- A curved light line under the face of a pet camera, visible across a room. It should glow as one line, not as dots.
- Datum: ball centre; heights along the guide's own axis, radii from it.
- Gap to fill: visor edge at -3.8 mm, lower shell's edge at -7.3 mm, skin at 47.5 mm from the ball's centre. The gap ends 19 mm ahead of the centre on both sides.
- Behind the visor there is room to 45 mm from the ball's centre, behind the shell's edge to 46.2 mm.
- Light source: a flexible strip 5 mm wide, bent to about 42.6 mm radius, with 14 LEDs over 120 degrees. Each LED is 2 x 2 x 0.85 mm and faces outward.
- It must not be pushed in or pulled out by a cat.
- 60,000 a year.

The brief's LEDs stand 6.4 mm apart (42.6 mm x 120° / 14), so clear plastic would show fourteen dots. I use opal polycarbonate and leave about 3.5 mm of it between each LED and the skin to blend them. LEDs blend when this depth is about as large as their spacing. For fourteen LEDs it is little more than half, so they would still show as bright spots, and the plastic can't be made deep enough: from the strip to the skin there are only 4.9 mm. So I ask the strip's designer for 28 LEDs of 1.5 x 1.5 mm, at most 0.85 mm high, over the same 120 degrees and with no more power in all. They stand 3.2 mm apart (42.6 mm x 120° / 28), and the guide is drawn for them.

The nose is 3.3 mm high and fills the gap with 0.1 mm above and below. Behind it, flanges reach 1.7 mm further up and down. They lie behind the visor and the shell's edge, so the guide can't be pulled out. It is glued to the visor, which stops it being pushed in.

The inner face carries the strip. Its 28 notches, 2.3 mm wide and 1 mm deep, take the LEDs, so the strip lies flat on the guide. About 0.8 mm of plastic is left between them; LEDs 2 mm wide would leave less than 0.4 mm. The notches are open toward the top, so the mould's core forms them without slides. It is gated at one end.

The part in CadQuery (millimetres):

```python
"""Light guide."""

from math import asin, cos, radians, sin, tan
import cadquery as cq

DRAFT = 0.75
GUIDE_LOW, GUIDE_TOP, GUIDE_END = -7.2, -3.9, -19  # from the ball's centre: z is the guide's own axis, -y points ahead
GUIDE_IN, GUIDE_FLANGE = 42.6, 1.7
STRIP_W = 5
STRIP_SPAN = 120
STRIP_LEDS = 28  # about as close together as the plastic before them is deep, so that they blend
LED_W = 1.5
LED_H = 0.85

low, top = GUIDE_LOW - GUIDE_FLANGE, GUIDE_TOP + GUIDE_FLANGE

# nose, its front arc upright at the top edge
height, lean = GUIDE_TOP - GUIDE_LOW, 47.4 - 47
arc_r = (height**2 + lean**2) / (2 * lean)
half = asin(height / arc_r) / 2
nose = (
    cq.Workplane("YZ")
    .moveTo(47, GUIDE_LOW)
    .lineTo(44, GUIDE_LOW)
    .lineTo(44, GUIDE_TOP)
    .lineTo(47.4, GUIDE_TOP)
    .threePointArc((47.4 - arc_r * (1 - cos(half)), GUIDE_TOP - arc_r * sin(half)), (47, GUIDE_LOW))
    .close()
    .revolve(360, (0, 0), (0, 1))
)

# The light guide's outline from the side, right across, with its round end.
band = (
    cq.Workplane("YZ")
    .moveTo(GUIDE_END - 50, GUIDE_LOW - 1)
    .lineTo(GUIDE_END, GUIDE_LOW - 1)
    .lineTo(GUIDE_END, GUIDE_TOP - 2.8)
    .tangentArcPoint((GUIDE_END - 2.8, GUIDE_TOP), relative=False)
    .lineTo(GUIDE_END - 50, GUIDE_TOP)
    .close()
    .extrude(60, both=True)
)

# flanges behind visor and shell
flanges = (
    cq.Workplane("YZ")
    .polyline([
        (GUIDE_IN, low), (45.2, low), (45.5, GUIDE_LOW),
        (44.7, GUIDE_LOW), (44.65, top), (GUIDE_IN + 0.1, top),
    ])
    .close()
    .revolve(360, (0, 0), (0, 1))
)
behind = cq.Workplane(origin=(0, GUIDE_END, -20)).box(120, 60 - GUIDE_END, 20, centered=(True, False, False))

# each LED shines into a notch
notch_l, notch_w = LED_H + 1.15, LED_W + 0.8
notch_h = STRIP_W + LED_W / 2 + 0.3
grow = 2 * notch_h * tan(radians(DRAFT))
notch = (
    cq.Workplane(origin=(notch_l / 2 - 1, 0, -LED_W / 2 - 0.3))
    .rect(notch_l, notch_w)
    .workplane(offset=notch_h)
    .rect(notch_l + grow, notch_w + grow)
    .loft(ruled=True)
    .val()
)

# The colour LEDs' places on the guide's inner face; x points out.
pitch = STRIP_SPAN / STRIP_LEDS
notches = (
    cq.Workplane(origin=(0, 0, (GUIDE_LOW + GUIDE_TOP) / 2))
    .polarArray(GUIDE_IN, pitch / 2 - 90 - STRIP_SPAN / 2, pitch, STRIP_LEDS, fill=False)
    .eachpoint(lambda loc: notch.moved(loc), True)
)

result = nose.intersect(band).union(flanges).cut(behind).cut(notches)
```
